Two rods keep a robot's wrist level through this part, which turns freely round the elbow motor.

Datum: elbow axis and back face of its bearings; depths run forward.
- Bearing pair 280 × 320 × 40, to be nipped by 0.5 mm by a keeper ring behind (24 M6 on 340).
- Motor through the middle, 231 across.
- In front of the pair, a ring fixed to the forearm's hub holds the inner rings: 292 across, its screw heads reach to 52.
- Rear rod's pin: 430 back, 265 up; shank 50, collar face at 78, screw and 68 mm washer at 0.
- Front rod's pin: 400 forward, 320 up; shank 40 × 42, collar face at 78.
- Rods run at 108.
- Two 80 mm buffers (M10), on opposite faces 67 apart, centred at radius 235, 35° above the back direction, depth −45.
- Elsewhere the forearm reaches to −4.
- Loads: rear rod 73 kN, front rod 4.5 kN, buffer 52 kN.
- Up to 40 °C. Light: it rides on the arm. 400 a year.

Weight on the arm counts, and the shape is a ring with two arms and a lug, so it is sand cast in A356 and aged to T6. The body lies between depths 6 and 74, 10 mm clear of the forearm.

The rear rod pulls 68 mm in front of the arm's middle plane and twists it, so the rear arm is solid. The front arm carries a sixteenth of that load. It is hollowed from behind to a web of 19 mm with rims of about 16.

The bearing seat is bored to 319.92. Aluminium outgrows the steel ring by 0.07 mm at 20 K over shop temperature, so the fit holds at 40 °C. The seat is 39.5 deep for a pair 40 wide, which gives the nip. A 262 mm mouth clears the motor.

The buffers' lug is cored out to avoid a thick lump that would shrink, and its root has a 15 mm fillet.

CAD program (CadQuery, mm):

```python
"""Elbow lever. X runs toward the robot's back, Y up and Z along the elbow axis; depth 0, the back face of the bearings, is at Z = 92."""

import math
import cadquery as cq


class Holes:
    """Like holes: their mouths, the way in, diameter and depth. Kinds: drill, sink, ream and thread go through; tap, dowel and flat are blind; bore is a seat with a lead-in."""

    def __init__(self, at, along, d, depth, kind="drill"):
        self.at = at
        self.along = along
        self.d = d
        self.depth = depth
        self.kind = kind

    @property
    def pitch(self):
        return PITCH[self.d]


def polar(r, angle, centre=(0, 0)):
    return (centre[0] + r * math.cos(math.radians(angle)), centre[1] + r * math.sin(math.radians(angle)))


def bolt_circle(d, count, phase=0, z=0, centre=(0, 0)):
    return [(*polar(d / 2, phase + 360 * k / count, centre), z) for k in range(count)]


def level(points, z):
    return [(x, y, z) for x, y in points]


def turn(axis, angle):
    return cq.Location((0, 0, 0), axis, angle)


def tangent(r, angle, side):
    """A frame on a circle with its X along it, counter-clockwise if side is 1."""
    return turn(UP, angle) * cq.Location((r, 0, 0)) * turn(UP, 90 * side)


UP = (0, 0, 1)
DOWN = (0, 0, -1)
PITCH = {3: 0.5, 4: 0.7, 5: 0.8, 6: 1, 8: 1.25, 10: 1.5, 12: 1.75, 16: 2, 20: 2.5, 24: 3}
DRAFT, LEAD_IN = 1.5, 1
TAP_RUN_OUT = 3  # pitches of core hole under a blind thread
TOOLING_D = 6.8
REAR_CRANK, FRONT_CRANK = (430, 265), (-400, 320)
BUFFER_D = 80
LEVER_LUG, LEVER_LUG_AT, LEVER_STOP_Z = (72, 88), (235, 35), 47
LEVER_STOPS = [tangent(*LEVER_LUG_AT, side) * cq.Location((LEVER_LUG[0] / 2, 0, 0)) for side in (-1, 1)]
STUD_D = 50
SINK_D = 36
PIN_FACE_Z = 170
PIN_SHANK = 40
LEVER_OUTLINE = [(0, 0, 180), (475, -90, -300), (*REAR_CRANK, 54), (45, 812, -600), (*FRONT_CRANK, 54), (-570, -125, -400)]
LEVER_Z, LEVER_PARTING, LEVER_EDGE, LEVER_MOUTH = (92, 166), 147, 18, 262
LEVER_POCKET = [(-186, 64, 9), (0, 0, -181), (-52, 187, 9), (45, 812, -616), (-345, 282, 24), (-570, -125, -416)]
LEVER_BACK, LEVER_LUG_ROOM, LEVER_LUG_FLOOR = 98, (26, 44, 12), 128
LEVER_BEARING, LEVER_RING, LEVER_RING_CIRCLE, NIP = (280, 320, 20), (308, 358, 6), (340, 24, 0), 0.5
LEVER_SEAT = LEVER_BEARING[1] - 0.08
BEARINGS_END = LEVER_Z[0] + 2 * LEVER_BEARING[2]
LEVER_FACE = LEVER_Z[0] + NIP
LEVER_BORES = [Holes([(0, 0, LEVER_FACE)], UP, LEVER_SEAT, BEARINGS_END - LEVER_FACE, "bore"), Holes([(0, 0, BEARINGS_END)], UP, 306, 14, "flat")]
CRANK_BOSS_R = 39
LEVER_PIN_BORES = [Holes([(*at, PIN_FACE_Z)], DOWN, d, PIN_FACE_Z - LEVER_Z[0] + past, "bore") for at, d, past in ((REAR_CRANK, STUD_D, 1), (FRONT_CRANK, PIN_SHANK, -2))]
LEVER_TOOLING = Holes(level([(290, 195), (-200, 170)], LEVER_Z[1]), DOWN, TOOLING_D, LEVER_Z[1] - LEVER_Z[0])
LEVER_THREADS = Holes(bolt_circle(*LEVER_RING_CIRCLE, LEVER_FACE), UP, 6, 16, "tap")


def outline(circles):
    """The face inside circles (x, y, radius), taken counter-clockwise and joined by their tangents."""
    rings, lines = [((x, y), r) for x, y, r in circles], []
    for (a, ra), (b, rb) in zip(rings, rings[1:] + rings[:1]):
        out = math.degrees(math.atan2(b[1] - a[1], b[0] - a[0]) - math.acos((ra - rb) / math.dist(a, b)))
        lines.append((polar(ra, out, a), polar(rb, out, b)))
    path = cq.Workplane("XY").moveTo(*lines[0][0])
    for (_, end), (start, _) in zip(lines, lines[1:] + lines[:1]):
        path = path.lineTo(*end).tangentArcPoint(start, relative=False)
    return cq.Face.makeFromWires(path.close().val())


def drafted(face, z0, parting, z1, edges=(0, 0), draft=DRAFT):
    """A cast block from z0 to z1 that is widest at the parting, with its two rims rounded."""
    profile = cq.Workplane(obj=face.moved(cq.Location((0, 0, parting))))
    block = cq.Workplane("XY")
    if z1 > parting:
        block = block.union(profile.extrude(z1 - parting, taper=draft))
    if z0 < parting:
        block = block.union(profile.extrude(parting - z0, taper=draft).mirror("XY", (0, 0, parting)))
    for end, radius in zip(("<Z", ">Z"), edges):
        if radius:
            block = block.faces(end).edges().fillet(radius)
    return block


def disc(r, at=(0, 0)):
    return cq.Face.makeFromWires(cq.Wire.makeCircle(r, cq.Vector(*at), cq.Vector(0, 0, 1)))


def pad(length, width, corner):
    return outline([(sx * (length / 2 - corner), sy * (width / 2 - corner), corner) for sx, sy in ((-1, -1), (1, -1), (1, 1), (-1, 1))])


def boss(at, r, root, face, draft=2):
    """A round cast boss along Z, of radius r at its face."""
    return drafted(disc(r + abs(face - root) * math.tan(math.radians(draft)), at), min(root, face), root, max(root, face), draft=draft)


def buffer_place(stop, parting, z):
    """On a lug's drafted face, with Z along the buffer."""
    lean = turn((0, 1, 0), math.copysign(DRAFT, parting - z))
    return stop * cq.Location((0, 0, parting)) * lean * cq.Location((0, 0, z - parting)) * turn((0, 1, 0), 90)


def buffer_threads(places):
    planes = [cq.Plane(place) for place in places]
    return [Holes([plane.origin.toTuple()], (plane.zDir * -1).toTuple(), 10, 18, "tap") for plane in planes]


def drill(body, *groups):
    """Cuts holes into the body."""
    for holes in groups:
        r, depth = holes.d / 2, holes.depth
        if holes.kind == "tap":
            core = r - holes.pitch / 2
            side = [(r, -1), (r, depth), (core, depth), (core, depth + TAP_RUN_OUT * holes.pitch)]
        elif holes.kind == "sink":
            side = [(SINK_D / 2 + 1, -1), (r, SINK_D / 2 - r), (r, depth + 1)]
        elif holes.kind == "bore":
            side = [(r + LEAD_IN, 0), (r, LEAD_IN), (r, depth)]
        else:
            side = [(r, -30 if holes.kind == "flat" and depth <= 2 else -1), (r, depth + (holes.kind not in ("flat", "dowel")))]
        tool = (
            cq.Workplane("XZ")
            .polyline([(0, side[0][1]), *side, (0, side[-1][1])])
            .close()
            .revolve(360, (0, 0, 0), (0, 1, 0))
            .val()
        )
        for at in holes.at:
            body = body.cut(cq.Workplane(obj=tool.moved(cq.Location(cq.Plane(origin=at, normal=holes.along)))))
    return body


LEVER_BUFFERS = [buffer_place(stop, LEVER_PARTING, LEVER_STOP_Z) for stop in LEVER_STOPS]


def lever_lug_room():
    return drafted(pad(*LEVER_LUG_ROOM).moved(tangent(*LEVER_LUG_AT, 1)), 0, 0, LEVER_LUG_FLOOR, (0, 8), 1)


def lever_casting():
    lever = (
        drafted(outline(LEVER_OUTLINE), LEVER_BACK, LEVER_PARTING, LEVER_Z[1], (4, LEVER_EDGE))
        .union(boss((0, 0), LEVER_RING[1] / 2 - 4, LEVER_BACK + 5, LEVER_FACE))
        .union(boss(FRONT_CRANK, 28, LEVER_Z[1], PIN_FACE_Z))
        .union(drafted(disc(CRANK_BOSS_R, REAR_CRANK), LEVER_Z[0], LEVER_PARTING, PIN_FACE_Z))
        .cut(drafted(outline(LEVER_POCKET), LEVER_Z[0], LEVER_Z[0], LEVER_PARTING, (0, 6), 2))
        .union(drafted(pad(*LEVER_LUG, 14).moved(tangent(*LEVER_LUG_AT, 1)), LEVER_STOP_Z - BUFFER_D / 2, LEVER_PARTING, LEVER_PARTING + 2, (3, 0)))
    )
    x, y = polar(*LEVER_LUG_AT)
    reach = 55
    root = cq.selectors.BoxSelector((x - reach, y - reach, LEVER_BACK - 1), (x + reach, y + reach, LEVER_BACK + 1), boundingbox=True)
    lever = lever.edges(root).fillet(15)  # the root of the stops' lug
    lever = lever.cut(lever_lug_room())
    for end in (LEVER_Z[0] - 10, LEVER_Z[1]):
        lever = lever.cut(boss((0, 0), LEVER_MOUTH / 2, end, LEVER_PARTING))
    return lever


result = drill(lever_casting(), *LEVER_BORES, *LEVER_PIN_BORES, LEVER_TOOLING, LEVER_THREADS, *buffer_threads(LEVER_BUFFERS))
```
